A flat cover over a machine's guideways sags when someone leans on it. Design the stiffener that is welded beneath it; each cover gets two, side by side, so 400 a year.

The cover is 1.5 mm steel, 304 wide, with a shallow 11.5 mm lip along each side, bent down 30°. It rests on an upright sheet at each end, 610 apart. A carriage runs below it, 8.5 under the sheet, over nearly the whole length. A hand may press with 200 N at mid-span, and cover and carriage must not touch. Stiffener and cover are coated together after welding.

By itself the cover bends about 10 mm under 200 N, far more than the 3 mm between its lips and the carriage. A deep rib would be stiffest, but the carriage leaves no height, so the stiffener has to be wide and flat.

I take 40 × 4 mm mild steel bar. It leaves 4.5 mm to the carriage. Stitch welded, two bars and the sheet with its lips have a second moment of about 2,100 mm⁴, so the sag is 200 × 610³ / (48 × 210,000 × 2,100) ≈ 2.1 mm. That leaves the lips about 0.8 mm, and counts on the stitches making bar and sheet work as one, which a loaded sample should confirm.

The bar is 598 mm long, 6 mm short of the upright sheet at each end, which clears the bends. It is a stock section, so a saw cut is all the work.

The part in CadQuery (millimetres):

```python
"""Way rib."""

import cadquery as cq

WAY_RIB_W = 40
WAY_RIB_T = 4
WAY_RIB_L = 598

result = cq.Workplane("XY").rect(WAY_RIB_W, WAY_RIB_L).extrude(-WAY_RIB_T)
```
